Behind the right front wheel of a delivery robot, spray and grit must be kept out of the space between chassis and side skirt. Design the guard that does it.

Datum: floor under the rear axle's middle; the right side is −x, aft is +y, up is +z (mm).

- Chassis wall: outer face x=−170. Below z=200 it ends at y=−290; the guard carries on to y=−371. M5 threads at (y,z) = (−276,175) and (−236,175).
- Skirt frame: its foot stands at z=128, with an M5 thread from below at (−230,−305). Two more of its screws, higher up at (−230,−325) and (−230,−285), are driven from below through the guard.
- Inner face of the skirt and, ahead of about y=−355, of the nose's flank: about x=−243 at y=−371 and −249 at y=−222, where the guard ends.
- Nose apron: rear face y=−377, from x=−192 outward.
- An 11 mm drain hose passes down at (−218,−245).
- 100 a year; water, salt and stones.

The guard has to be a wall, a floor and a seal against the nose at once. One blank of 2 mm 5052 makes the wall, the floor and most of the seal with two bends, laser cut and powder coated against salt.

The wall lies flat on the chassis, held by two screws, and runs 81 mm past the chassis wall's end to close the wheel well. The floor turns outward at z=126 to 128. Its outer edge slants from x=−239 to −246, which leaves 3 to 4 mm to the skirt and the nose's flank, so the skirt lifts off freely.

At the front a flange turns outward 2 mm behind the nose's apron and overlaps it by 8 mm. Spray has to turn a corner there, and the nose can still be drawn off forward. The flange starts 5 mm above the floor, so the two bends do not run into each other.

The sheet alone doesn't complete the seal: under the flange it leaves a slot 5 mm high and 20 mm wide, straight in from the wheel well, the floor stops 6 mm short of the apron, and the 3 to 4 mm gap along its outer edge faces the road. So a strip of closed-cell EPDM foam, 18 mm wide, 6 mm high and 74 mm long, is bonded on the floor from the wall to the nose's flank. 8 mm of its width stands out over the front edge, passes under the flange and is squeezed by 2 mm against the apron.

Along the outer edge a lip of 1.5 mm EPDM sheet, 12 mm wide and 149 mm long, is bonded under the floor so that 5 mm of its width stands out and bears on the nose's flank and on the skirt, which hangs 2 mm lower than the floor. The lip bends, so both still come off freely. It is notched round the heads of the two plugs described below. Over the last 6 mm the skirt's lower corner rounds up off the lip and leaves an opening about 4 mm high at most.

Behind the guard, from y=−222, the next floor plate lies 8 mm lower. Its designer is asked to close that step, which is 74 mm wide.

Two 11 mm holes let a driver reach the upper skirt screws. Left open they let in spray and grit from the road, so each is shut by a push-in rubber plug for an 11 mm hole in 2 mm sheet, which is pulled out to reach the screw. The foam strip, the lip and the plugs go on after the powder coating; the model is of the sheet alone. The lower screw has a 5.5 mm hole and the hose one of 11.5 mm.

The model, in FreeCAD:

```python
"""Right splash guard. The right-hand piece of a pair. Its foam strip, lip and two plugs are fitted after coating."""

import math

import FreeCAD as App
import Part
from FreeCAD import Vector

FAR = 700
SKIRT_Z = 124
APRON_X = 192
SHEET, THIN, THIN_R = 3, 2, 2
PAN_X = 170
DECK_Z = 277
DECK_TOP = DECK_Z + SHEET
GUARD_Y, GUARD_X, GUARD_Z, GUARD_TOP, GUARD_SCREWS = (-371, -222), (239, 246), SKIRT_Z + 2, 206, ((-276, 175), (-236, 175))
CLEAT_X = 230
CLEAT_Y = (-325, -285)
SKIRT_SEATS = [*((CLEAT_X, y, DECK_TOP) for y in CLEAT_Y), (CLEAT_X, sum(CLEAT_Y) / 2, GUARD_Z + THIN)]
SPOUT_AT = (184, -245)
HOSE_D = 11
HOSE_X = 218
CLEAR = {3: 3.4, 4: 4.5, 5: 5.5, 6: 6.6, 8: 9}
UP = Vector(0, 0, 1)
LEFT = Vector(1, 0, 0)
AFT = Vector(0, 1, 0)


def strip(start, corner, end, t, r):
    """The section of a bent sheet along its middle line."""
    u = (start - corner).normalize()
    v = (end - corner).normalize()
    centre = corner + (u + v) * (r + t / 2)
    middle = (u + v) * (1 / math.sqrt(2))
    outer = r + t
    a, b = start - v * (t / 2), centre - v * outer
    c, d = centre - u * outer, end - u * (t / 2)
    e, f = end + u * (t / 2), centre - u * r
    g, h = centre - v * r, start + v * (t / 2)
    edges = [
        Part.LineSegment(a, b).toShape(),
        Part.Arc(b, centre - middle * outer, c).toShape(),
        Part.LineSegment(c, d).toShape(),
        Part.LineSegment(d, e).toShape(),
        Part.LineSegment(e, f).toShape(),
        Part.Arc(f, centre - middle * r, g).toShape(),
        Part.LineSegment(g, h).toShape(),
        Part.LineSegment(h, a).toShape(),
    ]
    return Part.Face(Part.Wire(edges))


def drill(shape, d, points, way=UP, depth=SHEET + 1):
    """Holes through a sheet whose face holds the points."""
    holes = [Part.makeCylinder(d / 2, 2 * depth, Vector(*p) - way * depth, way) for p in points]
    return shape.cut(holes)


def make_splash_guard():
    """Walls the front wheel well and closes the floor between the pan and the skirt."""
    x, z = PAN_X + THIN / 2, GUARD_Z + THIN / 2
    y = GUARD_Y[0]
    section = strip(Vector(x, y, GUARD_TOP), Vector(x, y, z), Vector(GUARD_X[1], y, z), THIN, THIN_R)
    guard = section.extrude(AFT * (GUARD_Y[1] - GUARD_Y[0]))

    outline = Part.makePolygon([
        Vector(0, GUARD_Y[0], 0),
        Vector(GUARD_X[0], GUARD_Y[0], 0),
        Vector(GUARD_X[1], GUARD_Y[1], 0),
        Vector(0, GUARD_Y[1], 0),
        Vector(0, GUARD_Y[0], 0),
    ])
    plan = Part.Face(outline).extrude(UP * FAR)
    corners = [e for e in plan.Edges if e.Length > FAR - 1 and e.CenterOfMass.x > PAN_X]
    guard = guard.common(plan.makeFillet(6, corners))

    # a flange behind the nose's apron
    front = GUARD_Y[0] - THIN_R - THIN / 2
    section = strip(
        Vector(x, GUARD_Y[0] + 10, z + 6), Vector(x, front, z + 6), Vector(APRON_X + 8, front, z + 6), THIN, THIN_R
    )
    flange = section.extrude(UP * (GUARD_TOP - z - 6))
    guard = guard.fuse(flange).removeSplitter()

    guard = drill(guard, CLEAR[5], [(PAN_X + THIN, y, z) for y, z in GUARD_SCREWS], LEFT)
    guard = drill(guard, 11, [(CLEAT_X, y, z) for y in CLEAT_Y])  # the driver's way to the skirt's screws, shut by rubber plugs
    guard = drill(guard, CLEAR[5], SKIRT_SEATS[-1:])
    guard = drill(guard, HOSE_D + 0.5, [(HOSE_X, SPOUT_AT[1], z)])
    return guard


left = make_splash_guard()
right = left.mirror(Vector(0, 0, 0), Vector(1, 0, 0))

result = right
Part.show(result)
```
